One finger focuses a pair of opera glasses by rolling this wheel, which sits on a turning sleeve between the barrels; 2000 a year. The sleeve offers a plain seat 10.03 mm in diameter and 7.5 mm long that ends at a 12 mm shoulder, and the wheel goes on from the free end and must pass on 0.4 N·m without slipping. Two dark ornamental rings, 18 mm outside, 12.6 mm inside and 2.5 mm thick, are glued on afterwards, one on each side of the gripping edge; the sleeve's axis lies 12.4 mm below the top of the objective rims, which the wheel should not overtop.

The wheel needs grip, a firm seat and an antique look, so it is a turned C360 brass hub with a rope edge.

A 10 mm reamed bore on the 10.03 mm seat makes a press fit over the full 7.5 mm. With friction of 0.1 it should hold around 4 N·m, ten times the demand, so no key or set screw has to show. The 12.5 mm hub leaves the ornamental rings a 0.05 mm glue line a side.

The edge is a round bead 2 mm wide and 20.5 mm across. It stays about 2 mm below the objective rims and stands 1.25 mm above the rings, so the finger touches metal. A hob cuts 46 left-hand grooves at 45 degrees, about 0.6 mm deep. The bead rises 4 mm clear of the hub, which gives the hob room to run out.

The model, in FreeCAD:

```python
"""Focus wheel. The rope is a round bead with left-hand helical grooves."""

import math
import FreeCAD as App
import Part
from FreeCAD import Vector

WHEEL_D = 20.5
ROPE_T, STRANDS, ROPE_SLANT = 2, 46, 45
ROPE_MODULE, ROPE_SHIFT = 0.3, 1
HUB_D = 12.5
HUB_L = 7.5
WHEEL_BORE = 10

pitch_r = STRANDS * ROPE_MODULE / math.cos(math.radians(ROPE_SLANT)) / 2
root = pitch_r + (ROPE_SHIFT - 1.25) * ROPE_MODULE
twist = math.degrees(ROPE_T * math.tan(math.radians(ROPE_SLANT)) / pitch_r)

origin = Vector(0, 0, 0)
z_axis = Vector(0, 0, 1)

bottom_in = Vector(0, 0, -ROPE_T / 2)
bottom_out = Vector(WHEEL_D / 2 - ROPE_T / 2, 0, -ROPE_T / 2)
top_out = Vector(WHEEL_D / 2 - ROPE_T / 2, 0, ROPE_T / 2)
top_in = Vector(0, 0, ROPE_T / 2)
rope_profile = Part.Wire([
    Part.makeLine(bottom_in, bottom_out),
    Part.Arc(bottom_out, Vector(WHEEL_D / 2, 0, 0), top_out).toShape(),
    Part.makeLine(top_out, top_in),
    Part.makeLine(top_in, bottom_in),
])
rope = Part.Face(rope_profile).revolve(origin, z_axis, 360)

hub = Part.makeCylinder(HUB_D / 2, HUB_L, Vector(0, 0, -HUB_L / 2))
bore = Part.makeCylinder(WHEEL_BORE / 2, HUB_L + 2, Vector(0, 0, -HUB_L / 2 - 1))
wheel = hub.fuse(rope).cut(bore)

gap_depth = 3 * ROPE_MODULE
gap_outer = 2 * ROPE_MODULE
gap_inner = gap_outer - gap_depth / math.tan(math.radians(63))
groove_profile = Part.makePolygon([
    Vector(root, -gap_inner, -ROPE_T / 2),
    Vector(root + gap_depth, -gap_outer, -ROPE_T / 2),
    Vector(root + gap_depth, gap_outer, -ROPE_T / 2),
    Vector(root, gap_inner, -ROPE_T / 2),
    Vector(root, -gap_inner, -ROPE_T / 2),
])
groove_profile.rotate(origin, z_axis, twist / 2)

# sweep straight up the axis, turned by a left-hand helix
spine = Part.Wire([Part.makeLine(bottom_in, top_in)])
helix = Part.makeHelix(360 / twist * ROPE_T, ROPE_T, 1, 0, True)
helix.translate(bottom_in)
sweep = Part.BRepOffsetAPI.MakePipeShell(spine)
sweep.setAuxiliarySpine(Part.Wire(helix.Edges), True, 0)
sweep.add(groove_profile)
sweep.build()
sweep.makeSolid()
groove = sweep.shape()

grooves = [groove.rotated(origin, z_axis, i * 360 / STRANDS) for i in range(STRANDS)]

result = wheel.cut(grooves)
Part.show(result)
```
